Three joints of a prosthetic leg are aligned on pyramids like this, each fixed in an aluminium housing and gripped by a receiver, whose four M8 set screws press on the flanks and so draw it down onto the housing's dome, of 25 mm radius. From the housing's flat, which is 20 mm across, the standard head rises 12.5, is 16.5 across its top, has four flanks undercut by 14° and fits a 19 mm circle; below the flat the housing has an M18 x 1 hole, 10.7 deep, crossed by a 4 mm hardened pin whose centre is 5 down and which must fix the direction of the flanks. With 750 needed a year, each one takes 155 N m with the wearer on the ball of the foot and 60 N m the other way on the heel, millions of times, in sweat and rain.

Fatigue at the root of the flanks decides this part. It is turned from stainless 420, its flanks are milled, and it is then hardened and tempered for strength and for hardness under the set screws.

A sharp root would concentrate the bending, so each flank runs into the base on a 3 mm radius. That leaves a neck 12 mm square. Bent by the full 155 N m it would see 540 MPa, but the receiver also bears on the dome, which takes part of the moment. With that and the set screws' preload, I estimate that its stress swings between 90 and 420 MPa from heel to ball, which the cyclic test must confirm.

The stud is 7.5 long and has no shoulder, since a shoulder would stop it at a chance angle. It is run in with retaining compound until a 4.1 mm slot across its tip lines up with the pin. The slot lines up every half turn, or 0.5 mm, so the height is never more than 0.25 off. The slot's round end leaves 0.45 over the pin for that.

CAD program (build123d, mm):

```python
"""Pyramid."""

import math
from build123d import *

PYRAMID_TOP, PYRAMID_HIGH, PYRAMID_ANGLE, PYRAMID_R = 16.5, 12.5, 14, 9.5
PYRAMID_ROOT, PYRAMID_FILLET = 0.9, 3  # height at which each flank meets the top of the stud, and the radius between them, which swings from 90 to 420 MPa between heel and ball
STUD_D = 18
STUD_LONG = 7.5
STUD_PIN, STUD_PIN_AT = (4, 28), 5  # a hardened pin across the dome lies in a slot across the stud, and clocks the square
STUD_SLOT, STUD_SLOT_AT = STUD_PIN[0] + 0.1, STUD_PIN_AT - 0.4  # its width, and the centre of its round root


def turned(points):
    """A half section in (r, z); a third number makes the step to that point an arc of that radius."""
    with BuildSketch(Plane.XZ) as section:
        with BuildLine():
            for a, b in zip(points, [*points[1:], points[0]]):
                RadiusArc(a[:2], b[:2], b[2]) if len(b) > 2 else Line(a[:2], b[:2])
        make_face()
    return section.sketch


def outline(points, plane=Plane.XY):
    """A polygon; a third number rounds that corner."""
    with BuildSketch(plane) as shape:
        with BuildLine():
            Polyline([p[:2] for p in points], close=True)
        make_face()
        for p in points:
            if len(p) > 2:
                fillet(shape.vertices().sort_by_distance(p[:2])[0], p[2])
    return shape.sketch


CUT = Mode.SUBTRACT


def pyramid_flank(z):
    """How far a flank stands from the axis at this height."""
    return PYRAMID_TOP / 2 - (PYRAMID_HIGH - z) * math.tan(math.radians(PYRAMID_ANGLE))


r, root, top = STUD_D / 2, Vector(pyramid_flank(PYRAMID_ROOT), PYRAMID_ROOT), Vector(PYRAMID_TOP / 2, PYRAMID_HIGH)
outward = Vector(PYRAMID_R, 0).rotate(Axis.Z, -PYRAMID_ANGLE)
flank = [(root.X, root.Y, PYRAMID_FILLET), tuple(root + outward)[:2], (top.X + outward.X, top.Y), (top.X, top.Y)]
with BuildPart() as pyramid:
    revolve(turned([(0, -STUD_LONG), (r - 0.8, -STUD_LONG), (r, 0.8 - STUD_LONG), (r, 4), (PYRAMID_R, 4.5), (PYRAMID_R, PYRAMID_HIGH - 0.5), (PYRAMID_R - 0.5, PYRAMID_HIGH), (0, PYRAMID_HIGH)]))
    for k in range(4):
        extrude(outline(flank, Plane.XZ.rotated((0, 0, 90 * k))), 12, both=True, mode=CUT)
    with BuildSketch(Plane.XZ):
        SlotCenterPoint((0, -STUD_LONG), (0, -STUD_SLOT_AT), STUD_SLOT)
    extrude(amount=STUD_D, both=True, mode=CUT)

result = pyramid.part
```
